- A 45 kg battery in a steel case is slid by hand into a robot from the front. Two of these lie under it as its track.
- The battery is 240 mm deep and 522 wide, with a flat underside.
- Base plate: steel, powder-coated, with two M4 threads 190 mm apart for each track, 200 mm to the side of the middle. The threads' midpoint lies 8 mm ahead of the seated battery's centre.
- A sheet-metal foot ends 175 mm from the middle, on the inner side.
- Height: 17 mm remain in all between the base, the battery and the ceiling above it; at least 8 must stay free on top.
- One person pushes; the front edge of the case must not catch.
- Some damp. 600 a year.

Steel sliding on a coated base would scrape the coating off and the base would rust, so the track is plastic. Acetal is hard, takes up little water and slides at a friction of about 0.25: 45 × 9.81 × 0.25 = 110 N on the level, a push that one person manages.

A strip 40 × 6 mm is stock size. It leaves 11 mm above the battery, and its inner edge is 5 mm clear of the sheet-metal foot. The 250 mm length starts 13 mm ahead of the seated battery and supports nearly all its depth.

The front end is sawn at 30 degrees, so the case rides up a slope and does not meet a step. The rear end is square: slanted and square cuts take turns along the bar, and every second strip is turned over before it is drilled.

The climb takes more than the slide. With half the weight on the leading edge it asks for 22.5 × 9.81 × tan(30° + 14°) = 213 N, and the other half drags with about 55 N: nearly 270 N, too much to ask of one person. So the battery must come in from a table level with the track's top, 6 mm above the base, or a little higher. Then the push stays near 110 N, and the slope is there only for an edge that dips.

The two holes are countersunk so that the M4 heads lie 0.5 mm below the surface, out of the battery's way. About 3 mm of acetal remain under each head.

CAD program (OpenSCAD, mm):

```openscad
// Battery runner. The origin lies on the base, midway between the strip's two threads; the robot's front is toward -y.

$fn = 96;

SIDES = [1, -1];  // the rear hole, then the front one
CLEAR_4 = 4.5;  // clearance hole, ISO 273
RUNNER = [40, 250, 6];
RUNNER_RAMP = 30;
RUNNER_HOLES = 190;
RUNNER_SINK = 0.5;
SUNK_HEAD_4 = 8.96;

eps = 0.01;

w = RUNNER[0];
length = RUNNER[1];
t = RUNNER[2];

// through hole with a 90 degree countersink at the top face
module sunk_hole(r, sink_r) {
    rotate_extrude()
        polygon([
            [0, -eps],
            [r, -eps],
            [r, t - (sink_r - r)],
            [sink_r + eps, t + eps],
            [0, t + eps]
        ]);
}

module runner() {
    difference() {
        rotate([90, 0, 90])
            linear_extrude(w, center = true)
                polygon([
                    [-length / 2, 0],
                    [length / 2, 0],
                    [length / 2, t],
                    [t / tan(RUNNER_RAMP) - length / 2, t]
                ]);
        for (side = SIDES)
            translate([0, side * RUNNER_HOLES / 2, 0])
                sunk_hole(CLEAR_4 / 2, SUNK_HEAD_4 / 2 + RUNNER_SINK);
    }
}

runner();
```
